Behind the robot's face shell, this part holds the upper half of the screen and both cameras. The datum is the head's centre; the face looks along −y, z is up.

- Face shell: outside y −66, inside y −63.5. Openings: screen 226 wide, top at z 71; slot 135 × 19 at x −14, z 110; hole of 39 at x 82, z 121. The shell's front edge is rounded by 16 and its top over the round hole is at about z 133, so that hole runs out through the top as a notch, back to the shell's rear edge at y −40.3. The head's rear cover begins at y −39.7.
- Glass 234 × 150 × 2 and a display of the same outline, 5.5 thick, both centred at z 4, glass front at y −61.5. Another part holds their lower half.
- Depth camera: 130 × 14 with round ends, behind the slot. Its dark window, 3 thick, goes in front.
- Video camera: 28 across, 17 deep, flush with the face in the round hole; its lead leaves 8 below centre.
- Carrier plate: front at y −51.2, with 3.4 mm holes at x ±60, z 88. Foam strips on the display's back, 4 thick when free, fill the 2.8 mm between display and plate.

The head's front, about 0.7 kg, hangs on that plate, half of it here. Thirty a year.

A formed face shell has no inside features, so this part must supply them all: seats, bosses and camera housings. Sintered PA12 gives them in one piece, glued to the shell. Its outside is painted.

A 2 mm plate lies between shell and glass. Behind it a rim surrounds glass and display with 0.3 mm of play. Two 9 mm bosses reach back to the carrier plate and take 2.9 mm tapping screws, so the plate holds the face and shuts the display in.

The depth camera pushes into a sleeve with 0.15 mm a side. The sleeve's front edge is the seat for the dark window. The video camera sits in a 38 mm pod that comes through the shell's hole with 0.5 mm of gap. Its pocket is 17 mm deep, so the camera ends flush, and a 7 mm hole lets the lead out behind.

The model, in OpenSCAD:

```openscad
// Brow.

$fn = 96;
eps = 0.01;

PILOT = 2.3;  // for 2.9 tapping screws in nylon
FOAM_GAP = 2.8;
SHEET = 2.5;  // wall of the formed covers
PUSH = 0.15;
FACE_Y = -66;
HEAD_SEAM = -40;
FACE_HALF = 113;
FACE_Z = [-94, 71];
FACE_R = 12;
SLOT_AT = [-14, 110];
SLOT = [135, 19];
EYE_AT = [82, 121];
EYE_D = 28;
POD_D = 38;
SCREEN = [234, 150];
SCREEN_Z = 4;
GLASS_T = 2;
SCREEN_T = 5.5;
GLASS_Y = FACE_Y + SHEET + 2;
CARRIER_Y = GLASS_Y + GLASS_T + SCREEN_T + FOAM_GAP;
CARRIER_SCREWS = [for (s = [1, -1]) [s * 60, SCREEN_Z + 84]];
POD_END = HEAD_SEAM - 1;

module block(x, y, z) {
    translate([x[0], y[0], z[0]])
        cube([x[1] - x[0], y[1] - y[0], z[1] - z[0]]);
}

// A rod toward the back, from y at a point in x and z.
module rod(d, length, y, at) {
    translate([at[0], y, at[1]])
        rotate([-90, 0, 0])
            cylinder(d = d, h = length);
}

// Extrudes a sketch in x and z from y toward the front.
module prism(y, depth) {
    translate([0, y, 0])
        rotate([90, 0, 0])
            linear_extrude(depth)
                children();
}

module rounded(r) {
    offset(r = r) offset(delta = -r) children();
}

module face_outline(more = 0) {
    rounded(FACE_R + more)
        translate([-FACE_HALF - more, FACE_Z[0] - more])
            square([2 * (FACE_HALF + more), FACE_Z[1] - FACE_Z[0] + 2 * more]);
}

module slot_outline(more = 0) {
    width = SLOT[1] + 2 * more;
    reach = (SLOT[0] - SLOT[1]) / 2;
    translate(SLOT_AT)
        hull()
            for (s = [1, -1])
                translate([s * reach, 0])
                    circle(d = width);
}

// Upper half of the frame behind the bezel: it seats glass and screen, and its bosses take the carrier.
module screen_frame() {
    inner = FACE_Y + SHEET;
    half = SCREEN[0] / 2 + 0.3;
    edge = SCREEN_Z + SCREEN[1] / 2 + 0.3;
    bottom = SCREEN_Z + 0.3;

    prism(GLASS_Y, GLASS_Y - inner)
        difference() {
            rounded(10)
                polygon([
                    [-half - 6, bottom - 30], [half + 6, bottom - 30],
                    [half + 6, edge + 6], [half - 22, edge + 20],
                    [-half + 22, edge + 20], [-half - 6, edge + 6]
                ]);
            translate([-half - 10, bottom - 40])
                square([2 * half + 20, 40]);
            face_outline(0.5);
        }

    prism(GLASS_Y + GLASS_T + SCREEN_T, GLASS_T + SCREEN_T)
        difference() {
            translate([-half - 2.5, bottom])
                square([2 * half + 5, edge + 2.5 - bottom]);
            translate([-half, SCREEN_Z - 1])
                square([2 * half, edge - SCREEN_Z + 1]);
        }

    difference() {
        for (p = CARRIER_SCREWS)
            rod(9, CARRIER_Y - GLASS_Y + eps, GLASS_Y - eps, p);
        for (p = CARRIER_SCREWS)
            rod(PILOT, 9.5 + eps, CARRIER_Y - 9.5, p);
    }
}

// of the video camera
module pod() {
    length = POD_END - FACE_Y;
    translate([EYE_AT[0], FACE_Y, EYE_AT[1]])
        rotate([-90, 0, 0])
            rotate_extrude()
                intersection() {
                    rounded(3)
                        translate([-POD_D / 2, 0])
                            square([POD_D, length]);
                    square([POD_D, length]);
                }
}

difference() {
    union() {
        screen_frame();

        // holds the depth camera
        prism(GLASS_Y + 9, 9)
            difference() {
                slot_outline(2);
                slot_outline(PUSH - 2.5);
            }
        block([SLOT_AT[0] - 50, SLOT_AT[0] + 50],
              [GLASS_Y - 2, GLASS_Y + 3],
              [FACE_Z[1] + 22, SLOT_AT[1] - SLOT[1] / 2 - 0.6]);

        pod();
        block([EYE_AT[0] - 12, EYE_AT[0] + 8],
              [GLASS_Y - 2, GLASS_Y + 3],
              [FACE_Z[1] + 20, EYE_AT[1] - 14]);
    }
    rod(EYE_D + 2 * PUSH, 17 + eps, FACE_Y - eps, EYE_AT);
    rod(7, 30, FACE_Y, [EYE_AT[0], EYE_AT[1] - 8]);
}
```
